Main frame of a hydraulic steady rest for heavy lathe shafts. Datum: the slide's axis at the frame's rear face; x forward, y up, z from the middle of the arm space.

- Guide a slide 210 mm high and 179.92 mm thick over 285 mm, between gibs with 1:50 backs.
- Carry two 110 mm pivot axles at x 1,080, y ±450. Each takes up to 260 kN, shared equally with the cover.
- House arms 179 mm thick that swing 30°. Hub radii are 258 mm outside and 175 mm inside; the tails are 124 mm thick.
- Meet a flat cover at z −90.
- Take the cylinder's 130 mm spigot at the rear, and two M24 screws at y ±130, z 125, with 62 kN each.
- Pass M48 bolts at x 270, y ±595.
- Distribute oil from one M10x1 inlet to seven metered lines.
- Stay within z 200 and 1,700 mm of height.
- Ten a year.

Stiffness and one true set of bores matter most, and ten a year pays for no casting pattern. I mill the body from a forged C45 slab, roughed and stress-relieved before finishing.

It is open toward the cover, so guide, pockets and axle bores are all cut from one side. The arm space ends at z 90 and the outside at z 160, which leaves a 70 mm wall beside the arms. The tails need only 62 mm from the middle, so their pocket stops at 65 mm and the wall there is 95 mm thick.

Two ribs back the rear gibs and overlap them by 6 mm to keep them in. Pocket corners have a 25 mm radius for a stout cutter. Round the hubs the room follows the arms with 1 mm of clearance, which keeps chips out.

The axle bores are 109.94 mm, tight on the axles, so they also seal the oil grooves. The seven metering valves sit in a row on the underside, fed by one long drilling.

CAD program (FreeCAD, mm):

```python
"""Body."""

import FreeCAD as App
import Part
from FreeCAD import Vector
import math

X, Y, Z = Vector(1, 0, 0), Vector(0, 1, 0), Vector(0, 0, 1)
SIDES = (1, -1)
HALVES = (App.Placement(), App.Placement(Vector(), App.Rotation(X, 180)))  # upper and lower
PITCH = {6: 1, 8: 1.25, 10: 1.5, 12: 1.75, 16: 2, 20: 2.5, 24: 3, 30: 3.5, 36: 4}
G12, G18 = (20.96, 1.814), (9.73, 0.907)  # ISO 228 pipe threads G1/2 and G1/8
HEIGHT, WIDTH, GAP = 1460, 320, 180
TOP, FACE, CHEEK = HEIGHT / 2, WIDTH / 2, GAP / 2
THROAT, LIP, NOSE_LOW, NOSE_HIGH, BROW = Vector(990, 145), Vector(1088, 277), Vector(1225, 358), Vector(1225, 637), Vector(1098, 711)
PIVOT, MOUNT, MOUNT_D = Vector(1080, 450), Vector(270, 595), 55  # for the lathe's four M48 bolts, two through the pivots
WALL, FLOOR, GUIDE_X, CORNER = 60, 65, 900, 25  # pocket
OIL_X, OIL_Z, SLIDE_OIL_Y = 352, 129, -76
MAIN_DEEP, METER_STEP, SECOND_OIL_Z, GIB_OIL_Y, GIB_OIL_Z = 40, 30, 148, 120, 104
FEED_X, GROOVE_W, GROOVE_DEEP = 650, 8, 2  # oil groove under the slide
BLOCK_H = 68
BLOCK_XS = (151, 869)
STROKE = 285
LEVER_AT = Vector(130, 480)
HUB_OUT = 258
HUB_IN = 175
PIVOT_D = 110
SLIP = 0.02
TIGHT = 0.04
OVER = 0.02
RING_OD = 230
RING_SEAT = 25
SLIDE_H = 210
SLIDE_REAR = 90
GIB_PLAY, GIB_TAPER, GIB_SET = 0.004, 1 / 50, 8  # bronze taper gibs take out the slide's play in height
REAR_GIB, FRONT_GIB, GIB_LUG = (450, 20, 49.9), (74, 9, GAP - 0.1), (12, 24, 48)  # length, thick end, width
REAR_GIB_Z = 65
FRONT_GIB_X = 976
REAR_GIB_OIL = 370
FRONT_GIB_OIL = 38
RIB, RIB_LIP = Vector(550, 160, 33), 6  # ribs back the rear gibs and keep them in
LEVER_Z = -79.75
PIN_D = 20
SWITCH_Y = -330
PLATE_T = 5
FRAME_T = 3
SLIDE_LIP_T = 2
OUTER_X = 1058
OUTER_H = 16
OUTER_FLAT = 21
INNER_W = 36
CYL_L = 525
SPIGOT_D = 130


def polar(radius, angle):
    return Vector(radius * math.cos(math.radians(angle)), radius * math.sin(math.radians(angle)), 0)


def pos(x, y, z=0):
    return App.Placement(Vector(x, y, z), App.Rotation())


def lying(origin, along, up):
    return App.Placement(Vector(*origin), App.Rotation(along, up.cross(along), up, "ZXY"))


SLOPE = (LIP - THROAT).normalize()
OUTER_W = BROW.x - OUTER_X
OUTER_SECTION = [(0, 0), (OUTER_W, 0), (OUTER_W, 3), (OUTER_FLAT, OUTER_H), (0, OUTER_H)]
BLOCKS = [lying((x, TOP, 0), X, Y) for x in BLOCK_XS]
OUTER_WIPERS = [half * pos(OUTER_X, BROW.y) for half in HALVES]
INNER_WIPERS = [half * lying(LIP, SLOPE, SLOPE.cross(Z)) * pos(-INNER_W, 0, -PLATE_T) for half in HALVES]
REAR_GIBS = [pos(0, 0, REAR_GIB_Z) * half * pos(SLIDE_REAR, (SLIDE_H + GIB_PLAY) / 2) for half in HALVES]
FRONT_GIBS = [half * lying((FRONT_GIB_X, (SLIDE_H + GIB_PLAY) / 2, 0), -X, -Z) for half in HALVES]
FRAME = lying(X * (THROAT.x + SLIDE_LIP_T), Y, X)


def holes(at, along, d, depth, **more):
    """A row of like holes."""
    return dict(holes=[Vector(*p) for p in at], along=Vector(along).normalize(), d=d, depth=depth, **more)


def tapped(at, along, thread, length, depth=None, **more):
    size, pitch = thread if isinstance(thread, tuple) else (thread, PITCH[thread])
    core = round(size - pitch, 1) if size <= 12 else round(2 * (size - pitch)) / 2
    return holes(at, along, core, depth or length + 4 * pitch, tap=size, tap_depth=length, **more)


def toward(start, end, d, skip=0, past=0):
    """A slanted drilling that meets another at end."""
    run = Vector(*end) - Vector(*start)
    return holes([Vector(*start) + Vector(run).normalize() * skip], run, d, run.Length - skip + past)


def placed(row, places):
    return [dict(row, holes=[at.multVec(p) for p in row["holes"]], along=at.Rotation.multVec(row["along"])) for at in places]


def under(row, places, thread, length):
    """The threads under a piece's screw holes, for each place of that piece."""
    ends = [p + row["along"] * row["depth"] for p in row["holes"]]
    return placed(tapped(ends, row["along"], thread, length), places)


def between(rows, low, high):
    rows = [dict(row, holes=[p for p in row["holes"] if low < p.z < high]) for row in rows]
    return [row for row in rows if row["holes"]]


def pairs(points, z):
    return [(x, s * y, z) for x, y, *_ in points for s in SIDES]


def drill(shape, *rows):
    tools = []
    for row in rows:
        along = row["along"]
        steps = [(row["d"], row["depth"]), (row.get("tap"), row.get("tap_depth")), row.get("counterbore", (None, None))]
        for p in row["holes"]:
            tools += [Part.makeCylinder(d / 2, depth + 1, p - along, along) for d, depth in steps if d]
            if "countersink" in row:
                tools.append(Part.makeCone(row["countersink"] / 2, 0, row["countersink"] / 2, p, along))
    return shape.cut(tools)


def path(corners):
    """The closed row of edges along (x, y) and (x, y, radius) corners."""
    points = [Vector(c[0], c[1], 0) for c in corners]
    count = len(points)
    bends = []
    for k, (p, corner) in enumerate(zip(points, corners)):
        if len(corner) == 3:
            radius = corner[2]
            back = (points[k - 1] - p).normalize()
            on = (points[(k + 1) % count] - p).normalize()
            half_angle = back.getAngle(on) / 2
            run = radius / math.tan(half_angle)
            middle = (back + on).normalize() * (radius / math.sin(half_angle) - radius)
            bends.append((p + back * run, p + middle, p + on * run))
        else:
            bends.append((p,))
    edges = []
    for k, bend in enumerate(bends):
        if len(bend) == 3:
            edges.append(Part.Arc(*bend).toShape())
        edges.append(Part.makeLine(bend[-1], bends[(k + 1) % count][0]))
    return edges


def rounded(corners):
    """A polygon from (x, y) and (x, y, radius) corners."""
    return Part.Face(Part.Wire(path(corners)))


def both_halves(corners):
    return corners + [(x, -y, *radius) for x, y, *radius in reversed(corners)]


def xy(point):
    return point.x, point.y


FRAME_HOLES = holes(pairs([(122, 45), (57, 104), (-57, 104), (-122, 45)], FRAME_T), -Z, 6.6, FRAME_T + SLIDE_LIP_T)
INNER_HOLES = holes([(10, y, PLATE_T) for y in (-126, 0, 126)], -Z, 6.6, PLATE_T)
BEVEL_LOW, BEVEL_HIGH = Vector(*OUTER_SECTION[2]), Vector(*OUTER_SECTION[3])
BEVEL_WAY = (BEVEL_LOW - BEVEL_HIGH).cross(Z).normalize()
BEVEL_MID = (BEVEL_LOW + BEVEL_HIGH) * 0.5
OUTER_HOLES = [holes([(OUTER_FLAT / 2, OUTER_H, s * z) for z in (102, 151) for s in SIDES], -Y, 6.6, OUTER_H),
               holes([BEVEL_MID + Z * (s * 126) for s in SIDES], BEVEL_WAY, 6.6, 15)]
OIL_PLUG = (8, 1)
CYL_HOLES = holes([(-CYL_L, s * 130, t * 125) for s in SIDES for t in SIDES], X, 26, CYL_L)
OVERRUN = 8
BLOCK_HOLES = holes(pairs([(x, 116) for x in (-90, 0, 90)], BLOCK_H), -Z, 22, BLOCK_H)
BOLT_CIRCLE = [polar(97.5, 30 + 60 * k) for k in range(6)]
RING_HOLES = holes(pairs([PIVOT + p for p in BOLT_CIRCLE], FACE), -Z, 17.5, FACE - CHEEK, counterbore=(26, 17))
RING_SEATS = holes(pairs([PIVOT], CHEEK), Z, RING_OD + 0.2, RING_SEAT)
PIVOT_BORES = holes(pairs([PIVOT], FACE), -Z, PIVOT_D - SLIP - TIGHT, FACE - CHEEK)  # R7: the tight seat seals the axle's oil grooves
MOUNT_HOLES = holes(pairs([MOUNT], FACE), -Z, MOUNT_D, WIDTH)
SIDE_EYES = tapped(pairs([(143, 641), (828, 692)], FACE), -Z, 30, 50, countersink=34)  # for M30 eye bolts
COVER_HOLES = holes(pairs([(30, 250), (70, 620), (430, 640), (825, 695), (940, 165)], -FACE), Z, 22, FACE - CHEEK)
LEVER_PINS = holes(pairs([LEVER_AT], -CHEEK), Z, PIN_D - OVER, 64)
SPIGOT_BORE = holes([(0, 0, 0)], X, SPIGOT_D, WALL + 1)
LOCK_WAY = Z.cross(NOSE_LOW - LIP).normalize()
LOCK_L = (PIVOT - LIP).dot(LOCK_WAY)
PIVOT_LOCKS = [tapped([half.multVec(PIVOT - LOCK_WAY * LOCK_L) + Z * OIL_Z], half.multVec(LOCK_WAY), 20, LOCK_L - 45, LOCK_L - 35,
                      counterbore=(24, 40)) for half in HALVES]
REAR_PULL = holes([(-SLIDE_REAR, 10, 12)], X, 11, SLIDE_REAR, counterbore=(18, 12))  # push and pull screws set and lock each gib
REAR_PUSH = tapped([(-SLIDE_REAR, 10, -12)], X, 10, WALL + 16, counterbore=(11, 35))
FRONT_PULL = holes([(0, 16.5, 11)], X, 9, GIB_LUG[0] + 1)
LUG_FLOOR, LUG_ROOM = FRONT_GIB_X - GIB_LUG[0] - GIB_SET, both_halves([(s * (SLIDE_H / 2 + GIB_LUG[1] + 0.5), GIB_LUG[2] / 2 + 6, 6) for s in SIDES])
GIB_HOLES = [*placed(REAR_PULL, REAR_GIBS), *placed(REAR_PUSH, REAR_GIBS), *under(dict(FRONT_PULL, depth=GIB_LUG[0] + GIB_SET), FRONT_GIBS, 8, 26)]
GIB_FEEDS = [toward((x, s * (SLIDE_H / 2 + thick - 2), CHEEK), (x, s * GIB_OIL_Y, GIB_OIL_Z), 4) for s in SIDES for x, thick in (
    (SLIDE_REAR + REAR_GIB_OIL, REAR_GIB[1] - REAR_GIB_OIL * GIB_TAPER), (FRONT_GIB_X - FRONT_GIB_OIL, FRONT_GIB[1] - FRONT_GIB_OIL * GIB_TAPER))]
OIL_LINES = [((0, PIVOT.y, SECOND_OIL_Z), X), ((NOSE_LOW.x, PIVOT.y, OIL_Z), -X), *[((THROAT.x, s * GIB_OIL_Y, GIB_OIL_Z), -X) for s in SIDES],
             ((THROAT.x, SLIDE_OIL_Y, OIL_Z), -X), ((0, -PIVOT.y, SECOND_OIL_Z), X), ((NOSE_LOW.x, -PIVOT.y, OIL_Z), -X)]
METER_XS = [OIL_X + (k - 1) * METER_STEP for k in range(len(OIL_LINES))]
OIL_BRANCHES = [tapped([at], along, OIL_PLUG, 12, at[0] - x if at[0] else PIVOT.x - PIVOT_D / 2 + 2) for x, (at, along) in zip(METER_XS, OIL_LINES)]
METER_THREAD, METER_SEAT, METER_DEEP, METER_SEAT_L = (12, 1), 9, 62, 14
RISERS = [toward((x, MAIN_DEEP - TOP, OIL_Z), (x, y, z), 8, METER_DEEP - MAIN_DEEP, OVERRUN) for x, ((_, y, z), _) in zip(METER_XS, OIL_LINES)]
METER_SEATS = [holes([row["holes"][0] - row["along"] * METER_SEAT_L], row["along"], METER_SEAT, METER_SEAT_L) for row in RISERS]
METERS = [tapped([row["holes"][0] - row["along"] * METER_DEEP], row["along"], METER_THREAD, 25, METER_DEEP - METER_SEAT_L, counterbore=(18, 10)) for row in RISERS]
OIL_INLET = tapped([(0, MAIN_DEEP - TOP, OIL_Z)], X, (10, 1), 12, METER_XS[-1])  # M10x1 central lubrication
OIL_BLEED = tapped([(OIL_X, TOP, OIL_Z)], -Y, OIL_PLUG, 12, TOP - PIVOT.y)
SLIDE_FEED = holes([(FEED_X, SLIDE_OIL_Y, CHEEK)], Z, 6, OIL_Z - CHEEK)
PURGE = tapped([(0, 330, 0)], X, G18, 10, WALL + 1)  # G1/8 purge air
SWITCH_PORT = tapped([(0, SWITCH_Y, 0)], X, (30, 1.5), WALL + 4, counterbore=(52, 25))  # plugged until a switch is fitted
DRAIN = tapped([(GUIDE_X, -TOP, 0)], Y, G12, 16, WALL + 1)
RIM_THREADS = [*under(BLOCK_HOLES, BLOCKS, 20, 42), *under(CYL_HOLES, [App.Placement()], 24, 46), *under(FRAME_HOLES, [FRAME], 6, 14),
               *under(INNER_HOLES, INNER_WIPERS, 6, 9), *under(OUTER_HOLES[0], OUTER_WIPERS, 6, 12),
               *under(dict(OUTER_HOLES[1], depth=8), OUTER_WIPERS, 6, 19)]
BODY_HOLES = [RING_HOLES, SIDE_EYES, *under(COVER_HOLES, [App.Placement()], 20, 40), LEVER_PINS, *PIVOT_LOCKS, *GIB_HOLES, *GIB_FEEDS, *METERS, *METER_SEATS,
              SLIDE_FEED, PURGE, SWITCH_PORT, DRAIN, *between(RIM_THREADS, -CHEEK, FACE)]
SINK = Z.cross(SLOPE) * PLATE_T
FRONT = [xy(p) for p in (THROAT, LIP - SLOPE * INNER_W, LIP - SLOPE * INNER_W + SINK, LIP + SINK, LIP, NOSE_LOW, NOSE_HIGH, BROW)]
OUTLINE = both_halves([*FRONT, (OUTER_X, BROW.y), (OUTER_X, TOP), (0, TOP)])


def hub_room():
    """The room of an arm's hub: two arcs follow it closely and keep chips out."""
    roof, brow = TOP - WALL - PIVOT.y, OUTER_X - PIVOT.x
    outer, inner = HUB_OUT + 1, HUB_IN + 1
    low = [PIVOT + polar(inner, angle) for angle in (-110, -95, -80)]
    start = Vector(brow, math.sqrt(outer**2 - brow**2), 0)
    end = Vector(-math.sqrt(outer**2 - roof**2), roof, 0)
    high = [PIVOT + start, PIVOT + (start + end).normalize() * outer, PIVOT + end]
    nose = path([xy(low[2]), (NOSE_LOW.x + WALL, low[2].y), (NOSE_LOW.x + WALL, TOP + WALL), (OUTER_X, TOP + WALL), xy(high[0])])[:-1]
    rear = path([xy(high[2]), (GUIDE_X - WALL, TOP - WALL, CORNER), (GUIDE_X - WALL, 225, CORNER), (GUIDE_X, 225, CORNER), xy(low[0])])[:-1]
    return Part.Face(Part.Wire([Part.Arc(*low).toShape(), *nose, Part.Arc(*high).toShape(), *rear]))


def rear_seat(x, lip=0):
    return x, (SLIDE_H + GIB_PLAY) / 2 + REAR_GIB[1] - (x - SLIDE_REAR) * GIB_TAPER - lip


def front_seat(x):
    return x, (SLIDE_H + GIB_PLAY) / 2 + FRONT_GIB[1] + (x - FRONT_GIB_X) * GIB_TAPER


GIB_SLOT, GIB_SLOT_Z = both_halves([(*rear_seat(x), CORNER) for x in (RIB.x + 1.5 * CORNER, WALL)]), 2 * REAR_GIB_Z - CHEEK


def groove(start, end):
    """A slot with round ends about start and end."""
    along = (end - start).normalize() * (GROOVE_W / 2)
    side = Z.cross(along)
    return Part.Face(Part.Wire([Part.makeLine(start - side, end - side), Part.Arc(end - side, end + along, end + side).toShape(),
                                Part.makeLine(end + side, start + side), Part.Arc(start + side, start - along, start - side).toShape()]))


def pockets():
    """The body's pockets as (outline, floor)"""
    cam_room = rounded(both_halves([(GUIDE_X, TOP - WALL, CORNER), (820, TOP - WALL, CORNER), (560, 560), (200, 545, CORNER), (200, 420), (WALL, 420, CORNER),
                                    (WALL, RIB.y, CORNER), xy(RIB)]))
    over_ribs = rounded(both_halves([(x, RIB.y + WALL, CORNER) for x in (RIB.x + WALL, WALL)]))
    guide = rounded(both_halves([front_seat(THROAT.x + WALL), front_seat(GUIDE_X), rear_seat(RIB.x, RIB_LIP), (*rear_seat(WALL, RIB_LIP), CORNER)]))
    ledge = rounded([(70, 360, CORNER), (260, 360, CORNER), (260, 545, CORNER), (70, 545, CORNER)])
    hub = hub_room()
    oil = [groove(Vector(FEED_X, 0, 0), Vector(FEED_X + STROKE, 0, 0)), groove(Vector(FEED_X, SLIDE_OIL_Y, 0), Vector(FEED_X, 0, 0))]
    return [(over_ribs, RIB.z), (cam_room, FLOOR), (guide, CHEEK), *[(hub.rotated(Vector(), X, turn), CHEEK) for turn in (0, 180)],
            *[(ledge.rotated(Vector(), X, turn), 2 * LEVER_Z + CHEEK) for turn in (0, 180)], *[(slot, CHEEK + GROOVE_DEEP) for slot in oil]]


body = rounded(OUTLINE).translated(Z * -CHEEK).extrude(Z * (CHEEK + FACE))
for outline, floor in pockets():
    body = body.cut(outline.translated(Z * floor).extrude(Z * -WIDTH))
body = body.cut(rounded(GIB_SLOT).translated(Z * CHEEK).extrude(Z * (GIB_SLOT_Z - CHEEK)))
lug_room = rounded(LUG_ROOM).transformed(lying(X * LUG_FLOOR, Y, X).toMatrix())
body = body.cut(lug_room.extrude(X * WALL)).removeSplitter()
# the drill's point leads the O-ring in
body = body.cut([Part.makeCone(METERS[0]["d"] / 2, 0, 0.3 * METERS[0]["d"], row["holes"][0], row["along"]) for row in METER_SEATS])
body = drill(body, PIVOT_BORES, MOUNT_HOLES, RING_SEATS, SPIGOT_BORE, *BODY_HOLES, *RISERS, OIL_INLET, OIL_BLEED, *OIL_BRANCHES)

result = body.removeSplitter()
Part.show(result)
```
